Each process module's welded frame needs a level rail on its right side and another on its left. I want one part for both. It spans between a front and a rear post, whose facing sides are parallel and 709.6 mm apart. Depths below are measured inward from the module's outer side face. The front post reaches from depth 0 to 38.1 mm, the rear post only from 0 to 25.4 mm.

Right side: the rail shows between a lift-out panel below and the electric box above, so its front lies at depth 0. It may be 30 mm high at most. The box weighs about 25 kg complete and stands on it.

Left side: panels 12.7 mm deep pass in front, so the rail starts behind them. A sheet panel is fixed to its back and needs a 20 mm lap.

On both sides the panels' latches grip the rail's back at a depth of 38.1 mm. Panel gaps are 3 mm, so it must not sag visibly. Indoors; 96 a year.

Both rails must end at a depth of 38.1 mm, but one starts at 0 and the other at 12.7 mm. A 38.1 x 25.4 mm box tube does both. On the right it lies flat, 38.1 mm deep and 25.4 mm high. On the left it is turned a quarter, and 12.7 + 25.4 = 38.1 mm. The same latch then fits everywhere, and the left rail's 38.1 mm height gives ample lap for the sheet panel.

The tube is S235 with a 2.1 mm wall. It is sawn square to 709.6 mm, welded between the posts and coated with the frame. The rear post meets only the front 25.4 mm of the right tube's end and the front 12.7 mm of the left one's, so there the weld runs along three sides and the back stays free.

The electric box is the larger load. Spread over the span, 250 N x 710 mm / 8 = 22 N m, and the flat tube's section modulus is 1900 mm³, so the stress is 12 MPa. Even with freely resting ends it would sag only about 0.2 mm, well inside the 3 mm panel gap. Built-in ends would take 250 N x 710 mm / 12 = 15 N m. At the rear post that is 590 N in each of the 25.4 mm long welds above and below, or 11 MPa if they are as thick as the wall.

The part in FreeCAD (millimetres):

```python
"""Middle rail."""

import FreeCAD as App
import Part
from FreeCAD import Vector

TUBE_S = 25.4
TUBE_M = 38.1
TUBE_WALL = 2.1
TUBE_CORNER = 3
TAPER_X = 1068
REAR_POST_X = 1803
BAY_X = (TAPER_X + TUBE_S, REAR_POST_X)
BAY_W = BAY_X[1] - BAY_X[0]


def rounded_bar(length, w, h, r, y):
    """Along x from x = 0, with its middle on the given y and on z = 0."""
    bar = Part.makeBox(length, w, h, Vector(0, y - w / 2, -h / 2))
    return bar.makeFillet(r, [e for e in bar.Edges if e.BoundBox.XLength > length / 2])


def box_tube(length, w, h):
    """Along x, with its outer side on y = 0 and its middle on z = 0."""
    outer = rounded_bar(length, w, h, TUBE_CORNER, w / 2)
    inner = rounded_bar(length, w - 2 * TUBE_WALL, h - 2 * TUBE_WALL, TUBE_CORNER - TUBE_WALL, w / 2)
    return outer.cut(inner)


result = box_tube(BAY_W, TUBE_M, TUBE_S)
Part.show(result)
```
